This hub joins a camera yoke to its tilt shaft and carries the whole tilt torque: 8.4 N m in service, 13 N m at the drive's peak, reversing. Any play shows as a shaking picture.

Distances run from the head's middle along the shaft. The shaft's end tapers 1:10 in diameter, from 11.96 mm at 60 mm to 10.72 mm at 72.4 mm. It has a 3 mm key, its top 6.9 mm from the axis, and an M5 thread in its end face. The aluminium yoke has a 20 mm bore and a flat seat at 81 mm, with four M4 threads on radius 14.25, evenly spaced, 45 degrees to either side of the key. The yoke's other side slides in the shaft's far end, so the yoke can follow the hub along the shaft.

The hub is put in from outside after the yoke is in place. It passes a 22 mm hole in a fixed wall between 60 and 64 mm and must not touch it. Indoors. Make 2,000 a year.

Play is the enemy, so friction on the taper should carry the torque and the key should only set the angle. An M5 screw at 6 N m pulls with about 6 kN. The taper then grips with 6000 x 0.15 x 0.0057 / (0.05 + 0.15) = 26 N m, twice the peak.

That asks for steel round the taper; C45 takes the pressure. Sleeve, flange and taper are turned in one holding, so they run true to each other, and the keyway is broached afterwards.

The sleeve is 19.96 mm across and 20.5 mm long, which leaves 1 mm of air in the fixed wall. Past the shaft's end the bore stays at 10.5 mm, so a 15 mm washer under the screw's head has metal to pull on. A 37 mm flange, 3 mm thick, takes the four M4 screws.

The part in build123d (millimetres):

```python
"""Yoke hub; it carries all of the tilt torque. Z = 0 is the yoke's seat, 81 mm from the head's middle; +Z points outward, and the keyway lies on +X."""

import math
from build123d import *

CLEAR = {1.6: 1.8, 2: 2.4, 3: 3.4, 4: 4.5, 5: 5.5, 6: 6.6}
PLATE = 4
EDGE = 0.3  # lead-in on turned corners
UP = (Align.CENTER, Align.CENTER, Align.MIN)


def polar(r, angle):
    return r * math.cos(math.radians(angle)), r * math.sin(math.radians(angle))


def stepped(start, *steps, edge=EDGE, bore=False):
    """The (r, z) line of a turned face that rises from start through steps (diameter, end), with its outer corners chamfered."""
    side, line = -1 if bore else 1, []
    for k, (d, end) in enumerate(steps):
        r = d / 2
        proud = [not 0 <= n < len(steps) or side * (r - steps[n][0] / 2) > edge for n in (k - 1, k + 1)]
        line += [(r - side * edge, start), (r, start + edge)] if proud[0] else [(r, start)]
        line += [(r, end - edge), (r - side * edge, end)] if proud[1] else [(r, end)]
        start = end
    return line


HUB_KEY = 3
HUB_KEY_ROOM = 1.4
CHASSIS_X = 64
SHAFT_D = 12
SHAFT_PLAY = 0.04
SHAFT_END = 72.4
JOURNAL = SHAFT_D - SHAFT_PLAY
TAPER, TAPER_X = 1 / 10, CHASSIS_X - PLATE
TAPER_END = JOURNAL - TAPER * (SHAFT_END - TAPER_X)
HUB_KEY_CROWN = round((JOURNAL + TAPER_END) / 4, 1)
LEG_BOSS_X = 81
HUB_SLEEVE = 20
HUB_FLANGE = 37
HUB_T = 3
HUB_HOLES = [polar(14.25, 45 + 90 * k) for k in range(4)]
HUB_LEN = LEG_BOSS_X - TAPER_X - 0.5
HUB_BORE = 10.5
HUB_OUTSIDE = stepped(-HUB_LEN, (HUB_SLEEVE - 0.04, 0), (HUB_FLANGE, HUB_T), edge=0.5)
HUB_MOUTH = JOURNAL - TAPER * (LEG_BOSS_X - HUB_LEN - TAPER_X)
HUB_INSIDE = [(HUB_MOUTH / 2 + EDGE, -HUB_LEN), ((HUB_MOUTH - TAPER * EDGE) / 2, EDGE - HUB_LEN), (HUB_BORE / 2, (HUB_MOUTH - HUB_BORE) / TAPER - HUB_LEN), (HUB_BORE / 2, HUB_T)]


def section(outside, inside=None):
    """The half section of a turned piece, to revolve about Z."""
    with BuildSketch(Plane.XZ) as half:
        Polygon(*outside, *reversed(inside or [(0, outside[0][1]), (0, outside[-1][1])]), align=None)
    return half.sketch


with BuildPart() as hub:
    revolve(section(HUB_OUTSIDE, HUB_INSIDE), axis=Axis.Z)
    Box(HUB_KEY_CROWN + HUB_KEY_ROOM, HUB_KEY, 3 * HUB_LEN, align=(Align.MIN, Align.CENTER, Align.CENTER), mode=Mode.SUBTRACT)
    with Locations(*HUB_HOLES):
        Cylinder(CLEAR[4] / 2, HUB_T, align=UP, mode=Mode.SUBTRACT)

result = hub.part
```
